- Closes the rear of a servo motor over its encoder and carries the signal receptacle. IP67, in coolant spray.
- Datum: the rear bracket's face, on the motor axis. The bracket offers a spigot 87.96 x 5 with a 1.5 mm O-ring, and M4 threads on a 108 circle at 45°.
- Inside: encoder ears 84 across up to 31 mm from the datum, their screw heads 81 across up to 33.5, then a 68 mm body; leads loop as far as 48 mm.
- Receptacle: shell 20, pointing up, its axis 23 mm from the datum. Flange 38.1 square, M3 screws at 29.4 pitch, 27 mm body reaching 6 below the flange, solder cups 5 more. Its harness plug must pass through.
- Room: 80 mm behind the datum, inside a 180 mm square.
- The electronics inside are rated to 125 °C and sit behind a hot motor, so heat should get out.
- 6,000 a year.

A closed cup with a side tower and ribs is a natural die casting at 6,000 a year. A380 also conducts heat from the encoder space.

The cup is drawn off along the motor axis, with 1.5° of draft, and is 52 mm deep. With a roof 3 mm thick, this leaves 49 mm inside, just beyond the leads. One slide forms the 33 mm passage under the receptacle, wide enough for its body and the harness plug.

The tower's pad lies 62 mm above the axis and is milled flat for the gasket, with M3 threads 7 mm deep. The mouth is turned to 88 mm for 5.5 mm, so the O-ring meets a machined bore, and its chamfer leads the ring in.

Four ears on a 4 mm flange take the screws outside the seal. Twenty-nine ribs, 2.5 mm high and 10° apart, add cooling surface all round the side but at the tower. They run along the draw, so they need no more slides.

The model, in CadQuery:

```python
"""Encoder cover."""

import math
import cadquery as cq

flange_t = 18
diagonals = (4, 45)  # count, and angle of the first
face_stock = 0.8
core_draft = 3
lead_in = 0.5
m4_hole = 4.5
spigot_h = 5
frame_len = 178
frame_end = flange_t + frame_len
dish_h = 12
hood_at, hood_end, hood_bore, hood_wall, hood_edge = frame_end + dish_h, 260, 88, 3, 7
hood_circle = 108
hood_ear_d = 12
hood_flange_d = 100
hood_flange_t = 4
hood_ribs, hood_rib_pitch, hood_rib_h, hood_rib_w = 29, 10, 2.5, 3.2  # cooling ribs all round, but for the tower
signal_at, tower_w, tower_top, tower_bore, tower_thread = 231, 39, 62, 33, 7
signal_pitch = 29.4


def slope(depth, angle):
    return depth * math.tan(math.radians(angle))


def turned(points):
    """A solid turned about Z from a closed outline through (radius, z)."""
    return cq.Workplane("XZ").polyline(points).close().revolve(360, (0, 0, 0), (0, 1, 0))


def room(contour):
    """The solid between a turned contour of (radius, z) and the axis."""
    return turned([(0, contour[0][1]), *contour, (0, contour[-1][1])])


def taper(d, z_from, z_to, angle):
    """A cast pin or boss, d across at z_from and narrowing toward z_to."""
    return room([(d / 2, z_from), (d / 2 - slope(abs(z_to - z_from), angle), z_to)])


def tapped(d, pitch, depth):
    """A blind tapped hole, down from z = 0, with the drill's run-out and point."""
    core, drilled = (d - pitch) / 2, depth + 2.5 * pitch
    return turned([(0, 0), (d / 2, 0), (d / 2, -depth), (core, -depth), (core, -drilled), (0, -drilled - slope(core, 20))])


def pad(width, front, rear, corner, z):
    sketch = cq.Sketch().rect(width, rear - front).vertices().fillet(corner)
    return sketch.moved(cq.Location((0, (front + rear) / 2, z)))


def at_each(points, body):
    """Copies of a body at the points of a workplane."""
    return points.eachpoint(lambda loc: body.val().moved(loc), True)


hood_h, tower_at = hood_end - hood_at, signal_at - hood_at
hood_seat = [(hood_bore / 2 + lead_in, 0), (hood_bore / 2, 2 * lead_in), (hood_bore / 2, spigot_h + 0.5), (hood_bore / 2 - 1, spigot_h + 1.5)]
signal_holes = [(x * signal_pitch / 2, z * signal_pitch / 2) for x in (-1, 1) for z in (-1, 1)]
tower_pad = cq.Plane(origin=(0, tower_top, tower_at), xDir=(1, 0, 0), normal=(0, 1, 0))


def tower_core(outside=3):
    """The passage under the receptacle, which a slide forms."""
    core = taper(tower_bore + 2 * slope(outside, 2.2), outside, hood_bore / 2 - 8 - tower_top, 2.2)
    return at_each(cq.Workplane(tower_pad).pushPoints([(0, 0)]), core)


def hood_rib():
    """A cooling rib that stands out along x, from the cover's flange to its rounded edge."""
    r, end = hood_bore / 2 + hood_wall, hood_h - hood_edge
    length = hood_rib_h + 2
    sections = [
        cq.Sketch()
        .rect(length, hood_rib_w - 2 * slope(z, 0.8))
        .vertices()
        .fillet(0.8)
        .moved(cq.Location((r + hood_rib_h - slope(z, 1.5) - length / 2, 0, z)))
        for z in (hood_flange_t - 1, end)
    ]
    return cq.Workplane("XY").placeSketch(*sections).loft()


def hood_flange():
    """The round flange and its ears, drawn as one outline."""
    count, first = diagonals
    r, ear_r, ear_at = hood_flange_d / 2, hood_ear_d / 2, hood_circle / 2
    neck = math.sqrt(r**2 - ear_r**2)  # where an ear's sides leave the round

    def turn(x, y, angle):
        c, s = math.cos(math.radians(angle)), math.sin(math.radians(angle))
        return (x * c - y * s, x * s + y * c)

    outline = cq.Workplane("XY", origin=(0, 0, -face_stock)).moveTo(*turn(neck, -ear_r, first))
    for i in range(count):
        angle, following = first + i * 360 / count, first + (i + 1) * 360 / count
        outline = (
            outline.lineTo(*turn(ear_at, -ear_r, angle))
            .threePointArc(turn(ear_at + ear_r, 0, angle), turn(ear_at, ear_r, angle))
            .lineTo(*turn(neck, ear_r, angle))
            .threePointArc(turn(r, 0, (angle + following) / 2), turn(neck, -ear_r, following))
        )
    return outline.close().extrude(face_stock + hood_flange_t, taper=core_draft)


def encoder_cover_casting():
    r, tower_end = hood_bore / 2 - 0.3, tower_at + tower_w / 2
    body = (
        room([(r + hood_wall + 0.3, -face_stock), (r + hood_wall + 0.3 - slope(hood_h, 1.5), hood_h)])
        .edges(">Z")
        .fillet(hood_edge)
    )

    rib_span = hood_rib_pitch * (hood_ribs - 1)
    ribs = at_each(cq.Workplane("XY").polarArray(0, 270 - rib_span / 2, rib_span, hood_ribs), hood_rib())

    narrow = slope(tower_end + face_stock, 0.8)
    tower = (
        cq.Workplane("XY")
        .placeSketch(
            pad(tower_w + 2 * narrow, 0, tower_top + narrow + 0.3, 1, -face_stock),
            pad(tower_w, 0, tower_top + 0.3, 1, tower_end),
        )
        .loft()
    )

    cavity = (
        room([(r, -face_stock), (r - slope(hood_h, 1.5), hood_h - hood_wall)])
        .edges(">Z")
        .fillet(hood_edge - hood_wall)
    )
    pockets = at_each(
        cq.Workplane("XY").pushPoints([(x * (tower_w - 14) / 2, tower_top - 10.5) for x in (-1, 1)]),
        taper(10, -face_stock, 5.2, 5),
    )
    return body.union(hood_flange()).union(ribs).union(tower).cut(cavity).cut(pockets).cut(tower_core())


# the machined faces: the flange at z = 0 and the tower's pad
machined = cq.Workplane("XY").box(200, 200, 100, centered=(True, False, False)).translate((0, tower_top - 200, 0))
screw_holes = (
    cq.Workplane("XY")
    .polarArray(hood_circle / 2, diagonals[1], 360, diagonals[0])
    .circle(m4_hole / 2)
    .extrude(hood_h)
)
signal_threads = at_each(cq.Workplane(tower_pad).pushPoints(signal_holes), tapped(3, 0.5, tower_thread))

result = (
    encoder_cover_casting()
    .intersect(machined)
    .cut(room(hood_seat))
    .cut(screw_holes)
    .cut(signal_threads)
)
```
